Inside a robot joint, the front end of the motor shaft needs a bearing support between gear and motor. Depths are from the inner face of the gear's spigot, toward the motor.

The motor housing has a Ø63 bore, held to H5, with a shoulder at 3 mm where it narrows to about Ø60. The bearing is a 6803, 17 x 26 x 5 mm, lying from 1 to 6 mm deep. A spring pushes it toward the gear with 75 N.

The gear's face carries an O-ring of 1.5 mm cord in a groove 1 mm deep, on a mean diameter of 57.5 mm. It must seal against this part, but the gear must still seat on its own flange. Motor windings start at 3.5 mm outside Ø38, and the rotor at 8 mm.

The shaft must run true to the gear: bearing seat and outside diameter in line within 0.02. The part goes in together with the shaft and must come out for service. Need: 400 a year.

This is a flat disc with a short hub, turned from 6061-T6. Rim and bearing seat are the surfaces that matter, and they are held in line within 0.02 mm.

The disc is 2.8 mm thick and rests on the housing's shoulder. Its face therefore lies 0.2 mm below the gear's, so the gear always seats on its own flange. The O-ring has 1 + 0.2 = 1.2 mm of room for its 1.5 mm cord, a squeeze of a fifth. That seals the joint and presses the plate to its shoulder against the spring.

The rim is 63.02 mm, a transition fit that centres the plate without locking it in for good. The bearing sits in a 25.985 mm seat, 5 mm deep. A lip with a 22 mm bore stops its outer ring on the gear side.

The hub is Ø30, which gives 2 mm of wall round the bearing. It stays inside the windings and ends 2 mm before the rotor.

The model, in CadQuery:

```python
"""Bearing plate 17. z points toward the gear, whose spigot ends at z = -6; a depth of 3 mm is z = -9."""

import cadquery as cq

EDGE = 0.3  # lead-in on a turned edge
BEARING_PRESS = 0.015
PLATE_PRESS = 0.02
PLATE_PLAY = 0.2

bearing_d, bearing_w, lip, plate_t = 26, 5, 1, 3
spigot, stator_d = 6, 60
spigot_d = stator_d + 3
plate_z = -spigot - plate_t
front_bearing_z = -spigot - lip - bearing_w

rim, hub, seat, top = (spigot_d + PLATE_PRESS) / 2, bearing_d / 2 + 2, (bearing_d - BEARING_PRESS) / 2, -spigot
bore = hub - 4


def plate_section():
    """It holds the front bearing. A transition fit in the bore that also centres the gear; it is pressed to its shoulder, where the gear's O-ring keeps it."""
    return cq.Workplane("XZ").polyline([
        (bore, top - PLATE_PLAY), (rim, top - PLATE_PLAY), (rim, plate_z), (hub, plate_z),
        (hub, front_bearing_z), (seat, front_bearing_z), (seat, top - lip), (bore, top - lip),
    ]).close()


plate = plate_section().revolve(360, (0, 0), (0, 1))

# square outer corners: both ends of the rim and of the bore, and the end of the hub
plate = (
    plate.edges("%CIRCLE")
    .filter(lambda e: e.radius() > hub + 1 or e.radius() < seat - 1 or e.Center().z < plate_z - 1)
    .chamfer(EDGE)
)

result = plate
```
